- A push link inside a robotic finger. It bends the middle joint as the knuckle turns.
- Lower end: on a fixed 2 mm pin. Upper end: on a 2.5 mm pin, 40.6 mm away. Both ends turn.
- It lies in a groove 2.8 mm wide in the back of the finger's first segment.
- In a fist the groove's floor comes close in front of the line between the pins: 2.0 mm away at 6 mm from the lower pin, 1.6 mm away at 25 mm. On the way there, at 60 degrees of bend, the floor's lower edge is only 1.45 mm away, at 8 mm.
- With the finger straight, the 2 mm knuckle pin lies 3.4 mm behind that line, 4.4 mm from the lower pin.
- The middle joint's barrel, 5.2 mm across, turns in the same plane as the link. In a fist its centre is 4.2 mm in front of that line, 37 mm from the lower pin.
- Load: a push of up to 63 N.
- Play at its pins shows up many times larger at the fingertip.
- 12 a year.

A strut this small is easiest to print flat and solid in PLA, with the layers in the plane of the load. It is 2.2 mm thick, so it has 0.3 mm on each side in the groove.

A straight strut of useful width would hit the groove's floor as the hand closes, where only 1.45 to 2.0 mm is free in front. So the body bows about 1.7 mm to the back and is 4.2 to 4.4 mm wide. Near the lower pin it narrows to 3.4 mm and stays on the line, to pass the knuckle pin. Near the upper pin it narrows to 3.8 mm, to pass the middle joint's barrel. In a fist only about 0.17 mm is left between them, which a rough print can use up: if they rub, file the link's front edge there.

The bow costs stress, and it deepens under load, from 1.7 mm to about 2.3 mm: 63 N x 2.3 mm in bending plus the direct push comes to about 28 MPa, which solid PLA can bear. Sideways, free ends would let it buckle at around 67 N, too close to the load. Here the pins and the groove's walls hold it straight.

Both eyes are reamed just 0.03 mm over their pins to keep play down.

The model, in CadQuery:

```python
"""Coupler."""

import math
import cadquery as cq

SIDE_PLAY = 0.3  # beside every link
PIN_D, HEEL_PIN_D = 2, 2.5  # also the drilled holes in which the couplers' grooved pins lock
RUN_PLAY = 0.03  # of a reamed hole on its pin: the links magnify it twenty times at a fingertip
FREE_D, HEEL_FREE_D = PIN_D + RUN_PLAY, HEEL_PIN_D + RUN_PLAY
EDGE_BREAK = 0.3
FINGER_W, CHEEK_T = 10.8, 2
FORK_W = FINGER_W - 2 * CHEEK_T
TONGUE_W = FORK_W - 2 * SIDE_PLAY
COUPLER_T = 2.2
COUPLER_X = TONGUE_W / 2 - COUPLER_T
EYE_R = 2.3
HEEL_R = 2.5
ANCHOR_R, ANCHOR_ANGLE = 5.6, 229  # the coupler's pin on the palm, in front of the knuckle and below it
MIDDLE_JOINT = cq.Vector(-4, 41)  # from the knuckle
HEEL = cq.Vector(2.8, -4.7)  # behind the middle joint, where the coupler pushes
COUPLER_KNOTS = [((4.3, 0), 1.7), ((10.5, -1.6), 2.1), ((31.5, -1.7), 2.2), ((37.6, -0.7), 1.9)]  # along it and to the front


def polar(radius, angle):
    return cq.Vector(radius * math.cos(math.radians(angle)), radius * math.sin(math.radians(angle)))


def heading(v):
    return math.degrees(math.atan2(v.y, v.x))


def bar(*knots):
    """Outline of a link through its knots (point, radius), with straight flanks from each to the next."""
    outline = cq.Sketch()
    for point, radius in knots:
        outline = outline.push([point]).circle(radius).reset()
    for (a, ra), (b, rb) in zip(knots, knots[1:]):
        a, b = cq.Vector(a), cq.Vector(b)
        spread = math.degrees(math.acos((ra - rb) / (b - a).Length))
        left, right = (polar(1, heading(b - a) + side * spread) for side in (1, -1))
        corners = [a + right * ra, b + right * rb, b + left * rb, a + left * ra]
        outline = outline.polygon([(p.x, p.y) for p in corners + corners[:1]])
    return outline.clean()


ANCHOR = polar(ANCHOR_R, ANCHOR_ANGLE)
COUPLER_SPAN = MIDDLE_JOINT + HEEL - ANCHOR

# x runs along the coupler, from the anchor to the heel
plane = cq.Plane(origin=(COUPLER_X, 0, 0), xDir=(0, COUPLER_SPAN.x, COUPLER_SPAN.y), normal=(1, 0, 0))

link = (
    cq.Workplane(plane)
    .placeSketch(bar(((0, 0), EYE_R), *COUPLER_KNOTS, ((COUPLER_SPAN.Length, 0), HEEL_R)))
    .extrude(COUPLER_T)
    .faces("|X")
    .edges()
    .chamfer(EDGE_BREAK)
)
holes = (
    cq.Workplane(plane)
    .circle(FREE_D / 2)
    .moveTo(COUPLER_SPAN.Length, 0)
    .circle(HEEL_FREE_D / 2)
    .extrude(COUPLER_T)
)

result = link.cut(holes)
```
